The rotor of a 2.2 kW two-pole pump motor needs a magnetic body that holds its aluminium conductors.
- Stator: bore 80 mm, 105 mm long, 24 slots; radial air gap 0.3 to 0.5 mm.
- Flux: about 5.4 mWb a pole.
- Shaft: stainless and non-magnetic, seat 28.06 ± 0.015 mm.
- Conductors: an aluminium cage poured into the finished core, which must contain the melt.
- Torque 7.4 N m at 2,850 rpm; it should start without cogging and run quietly.
- 4,000 a year.

Alternating flux calls for thin insulated sheets, so the core is a 105 mm stack of stampings in electrical steel. Outside and bore are ground afterwards. At 79.2 mm it leaves a 0.4 mm gap.

Twenty slots, unequal to the stator's 24, are twisted by 15°, one stator slot, against cogging. They are closed by a bridge of about 0.8 mm, which keeps the molten aluminium in. The teeth between them stay about 4.6 mm wide from top to bottom.

The shaft carries no flux, so the steel inside the slots must: 15 mm of it works at about 1.7 T. The 28 mm bore is nominally 0.06 mm tight on the shaft. Even at the loosest tolerance, 0.012 mm, the grip far exceeds 7.4 N m, so there is no keyway.

The part in CadQuery (millimetres):

```python
"""Rotor core."""

import cadquery as cq

ROTOR_SEAT = 28
STATOR_BORE = 80
AIR_GAP = 0.4
CORE_L = 105
BARS = 20
SKEW = 15


def rotor_bars():
    """Bars in closed slots, skewed by one stator slot."""
    section = (
        cq.Sketch()
        .polygon([(-10.5, -2.3), (-0.8, -3.8), (-0.8, 3.8), (-10.5, 2.3), (-10.5, -2.3)])
        .vertices("<X")
        .fillet(1)
        .reset()
        .vertices(">X")
        .fillet(2)
        .reset()
        .moved(cq.Location(cq.Vector(STATOR_BORE / 2 - AIR_GAP, 0, 0)))
    )
    bar = cq.Workplane("YZ").placeSketch(section).twistExtrude(CORE_L, SKEW)
    return [bar.rotate((0, 0, 0), (1, 0, 0), 360 * i / BARS) for i in range(BARS)]


stock = 0.0

core = (
    cq.Workplane("YZ")
    .circle(STATOR_BORE / 2 - AIR_GAP + stock)
    .circle(ROTOR_SEAT / 2 - stock)
    .extrude(CORE_L)
)
for bar in rotor_bars():
    core = core.cut(bar)

result = core
```
